- Seals the joint between the hollow iron neck of a robot's base and the flat steel plate that carries its connectors.
- Datum: the floor (z) and the robot's middle plane (y), in mm.
- Neck face: as cast, at least 314 wide, z 14 to 152. Its opening is y ±131, z 38 to 128, with 6 mm corners.
- Plate: y ±156, z 18 to 148.
- Six M6 screws at y −143, 0 and 143, z 30 and 136. Each passes a steel spacer, 9 outside and 2.5 high, which sets the gap.
- Splash and dust, IP54; no pressure.
- The plate comes off for service.
- 400 a year.

An as-cast face is uneven, and solid rubber hardly gives, so I use closed-cell foam. It is 4 mm thick and drawn down to the spacers' 2.5 mm, a squeeze of 38%, which takes up the casting's unevenness without the screws crushing it further.

The outline follows the plate, 312 × 130 mm, and the window follows the neck's opening. That leaves a land 25 mm wide at the sides and 20 mm at top and bottom. The six holes are 9 mm, so the foam closes on the spacers. The narrowest foam is beside the middle screws: 3.5 mm toward the opening and 7.5 mm toward the outside.

The shape is flat with plain holes, so a steel-rule die cuts it in one stroke.

CAD program (build123d, mm):

```python
"""Neck gasket."""

import math
from typing import NamedTuple
from build123d import *

class Holes(NamedTuple):
    """Like holes that start at top. kind: drill, flat (flat-bottomed), ream or tap; sink: a countersink's diameter."""
    side: str
    spots: list
    d: float
    top: float
    depth: float
    kind: str = "drill"
    through: bool = False
    sink: float = 0
    fine: float = 0
    turn: Location = Location()


def grid(us, vs):
    return [(u, v) for u in us for v in vs]


FOAM, GASKET = 4, 2.5  # closed-cell gaskets on cast faces: as cut, and drawn down onto their spacers
SPACER_D = {4: 6, 5: 8, 6: 9}
NECK_X = (200, 288)
NECK_WINDOW = (-131, 131, 38, 128)
NECK_TAPS = Holes("+X", grid((-143, 0, 143), (30, 136)), 6, NECK_X[1], 16, "tap", True)
PLATE_SPAN = (-156, 156, 18, 148)
WAYS = {"X": Vector(1, 0, 0), "Y": Vector(0, 1, 0), "Z": Vector(0, 0, 1)}
CUT = Mode.SUBTRACT


def outline(*corners):
    """A sketch through corners (u, v) or (u, v, radius)."""
    points, turns = [Vector(*c[:2]) for c in corners], []
    for k, (corner, here) in enumerate(zip(corners, points)):
        back, on = (points[k - 1] - here).normalized(), (points[(k + 1) % len(points)] - here).normalized()
        r, half = corner[2] if len(corner) > 2 else 0, math.radians(back.get_angle(on)) / 2
        if r and half < math.pi / 2 - 1e-6:
            turns.append([here + back * (r / math.tan(half)), here + (back + on).normalized() * (r / math.sin(half) - r), here + on * (r / math.tan(half))])
        else:
            turns.append([here])
    with BuildSketch() as sketch:
        with BuildLine():
            for before, turn in zip(turns[-1:] + turns, turns):
                if (turn[0] - before[-1]).length > 1e-6:
                    Line(before[-1], turn[0])
                if len(turn) > 1:
                    ThreePointArc(*turn)
        make_face()
    return sketch.sketch


def oblong(u0, u1, v0, v1, r=0):
    return outline((u0, v0, r), (u1, v0, r), (u1, v1, r), (u0, v1, r))


def discs(d, *spots, bore=0):
    with BuildSketch() as sketch:
        with Locations(*(spots or [(0, 0)])):
            Circle(d / 2)
            if bore:
                Circle(bore / 2, mode=CUT)
    return sketch.sketch


def across(axis, level):
    return {"X": Plane.YZ.offset(level), "Y": Plane.XZ.offset(-level), "Z": Plane.XY.offset(level)}[axis]


def prism(axis, sketch, start, end, mode=Mode.ADD):
    """Extrudes a sketch along an axis, from one level to another."""
    return extrude(across(axis, min(start, end)) * sketch, abs(end - start), dir=WAYS[axis], mode=mode)


def flat(axis, start, thick, sketch, *windows):
    """A flat piece with its windows."""
    with BuildPart() as part:
        prism(axis, sketch, start, start + thick)
        for window in windows:
            prism(axis, window, start, start + thick, CUT)
    return part.part


def gasket(axis, start, fitted, thick, sketch, *windows):
    """A gasket as cut, in the middle of the narrower gap that begins at start."""
    return flat(axis, start + (fitted - thick) / 2, thick, sketch, *windows)


result = gasket('X', NECK_X[1], GASKET, FOAM, oblong(*PLATE_SPAN, 4), discs(SPACER_D[6], *NECK_TAPS.spots), oblong(*NECK_WINDOW, 6))
```
